We need the side wall of a flat radial blower. It stands on a steel deck and a steel top plate closes it 12 mm higher. With the datum on the deck, the wheel turns about (0, -2.5), clockwise seen from above. It is 62 mm across and occupies heights 0.8 to 9.7 mm. Air must leave towards +x.

Four steel posts, 4.1 mm across, rise from the deck at (-37.3, -23.3), (-25, 31.8), (30.5, 34.3) and (24.3, -31.5). The plate is screwed to them and dips 1.6 mm round each, in a cone 5.6 mm across, 7.4 at the top. A lead hood 8.9 mm wide leaves through the back wall, heading 165° from +x, 17.5 mm to the +y side of the wheel's axis. It reaches 4.1 mm below the plate where it crosses the wall; just inside the wall its two cheeks hook 1.5 mm deeper.

Keep within 80 x 80 mm and 0.5 mm off the wheel. Air up to 60 °C, flammability V-0. 20,000 a year.

The wall is a scroll: the gap round the wheel grows from about 4 mm through 7 to 9 mm as the air is gathered towards +x. With its bosses it measures 79.9 x 79 mm. The boss at (24.3, -31.5) comes nearest to the wheel, at just over 2 mm.

PBT-GF30 V0, injection moulded, meets the fire class and gives the curved wall and its bosses in one shot. Walls are 2 mm with 1° of draft. The posts pass through cored bosses with 0.2 mm or more around them, so they carry the screw load and the plastic is only nipped.

The outlet is 58.5 mm wide. A closed rim, 1.2 mm deep, crosses above it and ties its two posts together. Conical seats take the plate's dips. The notch for the lead hood is 9.2 mm wide at its floor, and its sides lean 3° because the mould's halves shut on each other there.

The model, in OpenSCAD:

```openscad
// Casing. Its top is at z = 0.

$fn = 96;
WALL_FN = 180;  // facets to a full turn of the wall's large arcs
eps = 0.01;

BLOWER_H = 13;
PLATE_T = 1;
AXIS = [0, -2.5];
WALL = 2;
WALL_DRAFT = 1;
SHUT_OFF = 3;  // lean of the edges from which the moulds' halves shut on each other
SCROLL_BACK = -39.7;
SCROLL_R = [115, 37, 42];  // the scroll's arcs from the nose round to the outlet
OUTLET_X = 38;
OUTLET_W = 58.5;
TIE_T = 1.2;
CORNER_R = 10;
NOSE_R = 2;
BOSS_R = 4.6;
BLEND_R = 7;
BOSSES = [[-37.3, -23.3], [-25, 31.8], [30.5, 34.3], [24.3, -31.5]];
STANDOFF_D = 4.1;
DIMPLE_D = 4.4;
DIMPLE_H = 1.6;
SINK = 0.4;
TAIL_Y = 17.5;
LEAD_ANGLE = 165;
COVER_END = 42.7;
COVER_W = 8.9;
COVER_L = 15;
COVER_RIM = 3.7;
CASING_H = BLOWER_H - PLATE_T;
ROOM_BLEND_R = 1.5;

// centres of the scroll's arcs
R0 = SCROLL_R[0];
R1 = SCROLL_R[1];
R2 = SCROLL_R[2];
FRONT = [SCROLL_BACK + R1, AXIS.y];
BACK = [SCROLL_BACK + R2, AXIS.y];
BELLY = [FRONT.x, AXIS.y - R1 + R0];
SIDE_Y = AXIS.y + R2;
CORNER = [OUTLET_X - CORNER_R, SIDE_Y - CORNER_R];

// The point at distance r from the center, on the way to another point.
function toward(center, point, r) = center + r * (point - center) / norm(point - center);

// Where circles about the hub and the boss cross, in clockwise order about the hub.
function blend_centers(hub, r, boss, boss_r) =
    let (
        d = norm(boss - hub),
        u = (boss - hub) / d,
        along = (r^2 - boss_r^2 + d^2) / (2 * d),
        across = sqrt(r^2 - along^2)
    )
    [for (s = [1, -1]) hub + along * u + s * across * [-u.y, u.x]];

// Points of an arc after its start; turn is -1 for clockwise, 1 for counterclockwise.
function arc(center, from, to, turn = -1) =
    let (
        r = norm(from - center),
        a = atan2(from.y - center.y, from.x - center.x),
        b = atan2(to.y - center.y, to.x - center.x),
        sweep = (turn * (b - a) + 360) % 360,
        n = max(1, round(sweep * WALL_FN / 360))
    )
    [for (i = [1 : n])
        let (t = a + turn * sweep * i / n)
        center + r * [cos(t), sin(t)]];

// Along the wall's arc, round the boss and back to the wall; blend < 0 lies inside the arc.
function round_boss(hub, from, to, boss, boss_r, blend) =
    let (
        r = norm(from - hub),
        centers = blend_centers(hub, r + blend, boss, boss_r + abs(blend)),
        a = centers[0],
        b = centers[1],
        turn = sign(blend),
        wall_a = toward(hub, a, r),
        boss_a = toward(boss, a, boss_r),
        boss_b = toward(boss, b, boss_r),
        wall_b = toward(hub, b, r)
    )
    concat(
        arc(hub, from, wall_a),
        arc(a, wall_a, boss_a, turn),
        arc(boss, boss_a, boss_b, -turn),
        arc(b, boss_b, wall_b, turn),
        arc(hub, wall_b, to)
    );

// The outlet's side and the nose.
function from_outlet(inset, nose_r) =
    let (
        x = OUTLET_X - inset - nose_r,
        y = BELLY.y - sqrt((R0 - inset - nose_r)^2 - (x - BELLY.x)^2),
        start = [OUTLET_X - inset, y]
    )
    concat([start], arc([x, y], start, toward(BELLY, [x, y], R0 - inset)));

// The blower's outline, drawn in by the draft's lean.
function blower_outline(lean = 0) =
    let (
        boss_r = BOSS_R - lean,
        blend = BLEND_R + lean,
        nose = from_outlet(lean, NOSE_R - lean),
        bottom = [FRONT.x, FRONT.y - R1 + lean],
        back = [SCROLL_BACK + lean, AXIS.y],
        side = [BACK.x, SIDE_Y - lean],
        corner = [CORNER.x, SIDE_Y - lean]
    )
    concat(
        nose,
        arc(BELLY, nose[len(nose) - 1], bottom),
        round_boss(FRONT, bottom, back, BOSSES[0], boss_r, blend),
        round_boss(BACK, back, side, BOSSES[1], boss_r, blend),
        [corner],
        arc(CORNER, corner, [OUTLET_X - lean, CORNER.y])
    );

// The room within the wall, widened by the draft's lean.
function room(lean = 0) =
    let (
        inset = WALL - lean,
        boss_r = BOSS_R - lean,
        blend = ROOM_BLEND_R + lean,
        nose = from_outlet(inset, WALL / 2 + lean),
        bottom = [FRONT.x, FRONT.y - R1 + inset],
        back = [SCROLL_BACK + inset, AXIS.y],
        side = [BACK.x, SIDE_Y - inset],
        // the boss in the corner stands between the straight side and the corner's arc
        boss = BOSSES[2],
        y = SIDE_Y - inset - blend,
        a = [boss.x - sqrt((boss_r + blend)^2 - (y - boss.y)^2), y],
        b = blend_centers(CORNER, CORNER_R - inset - blend, boss, boss_r + blend)[1],
        side_a = [a.x, SIDE_Y - inset],
        boss_a = toward(boss, a, boss_r),
        boss_b = toward(boss, b, boss_r),
        corner_b = toward(CORNER, b, CORNER_R - inset)
    )
    concat(
        nose,
        round_boss(BELLY, nose[len(nose) - 1], bottom, BOSSES[3], boss_r, -blend),
        arc(FRONT, bottom, back),
        round_boss(BACK, back, side, BOSSES[1], boss_r, -blend),
        [side_a],
        arc(a, side_a, boss_a),
        arc(boss, boss_a, boss_b, 1),
        arc(b, boss_b, corner_b),
        arc(CORNER, corner_b, [OUTLET_X - inset, CORNER.y])
    );

// The wall leans below the rim only.
function lean_at(z) = max(0, -TIE_T - z) * tan(WALL_DRAFT);

// Skin over sections [z, outline], from the top down; the outlines run clockwise.
module drafted(sections) {
    n = len(sections[0][1]);
    last = len(sections) - 1;
    polyhedron(
        points = [for (s = sections) for (p = s[1]) [p.x, p.y, s[0]]],
        faces = concat(
            [[for (i = [0 : n - 1]) i]],
            [for (k = [0 : last - 1]) for (i = [0 : n - 1])
                let (
                    j = (i + 1) % n,
                    upper = k * n,
                    lower = upper + n
                )
                for (triangle = [
                    [upper + j, upper + i, lower + i],
                    [upper + j, lower + i, lower + j]
                ])
                triangle],
            [[for (i = [n - 1 : -1 : 0]) last * n + i]]
        ),
        convexity = 10
    );
}

// A block that widens upwards from its base.
module flared(size, h, draft) {
    linear_extrude(height = h, scale = [for (s = size) 1 + 2 * h * tan(draft) / s])
        square(size, center = true);
}

module outlet() {
    translate([OUTLET_X, 0, -TIE_T])
        mirror([0, 0, 1])
            flared([2.5 * WALL, OUTLET_W], CASING_H - TIE_T + eps, WALL_DRAFT);
}

// the closed rim ties the outlet's posts together
module wall_and_rim() {
    difference() {
        drafted([for (z = [0, -TIE_T, -CASING_H]) [z, blower_outline(lean_at(z))]]);
        drafted([for (z = [eps, -TIE_T, -CASING_H - eps]) [z, room(lean_at(z))]]);
        outlet();
    }
}

// the notch for the lead cover
module notch() {
    translate([AXIS.x, AXIS.y, -SINK - COVER_RIM])
        rotate(LEAD_ANGLE)
            translate([COVER_END - COVER_L / 2, -TAIL_Y])
                flared([COVER_L, COVER_W + 0.3], SINK + COVER_RIM + eps, SHUT_OFF);
}

// room in the casing's top for the plate's dimples
seat = DIMPLE_D + 1.3 * PLATE_T;
core = STANDOFF_D + 0.6;  // the standoffs pass through the bosses

module bore() {
    rotate_extrude()
        polygon([
            [0, -CASING_H - eps],
            [core / 2, -CASING_H - eps],
            [core / 2, -CASING_H],
            [core / 2 - 0.1, -DIMPLE_H],
            [seat / 2, -DIMPLE_H],
            [seat / 2 + 1, 0],
            [seat / 2 + 1, eps],
            [0, eps]
        ]);
}

difference() {
    wall_and_rim();
    notch();
    for (p = BOSSES)
        translate(p) bore();
}
```
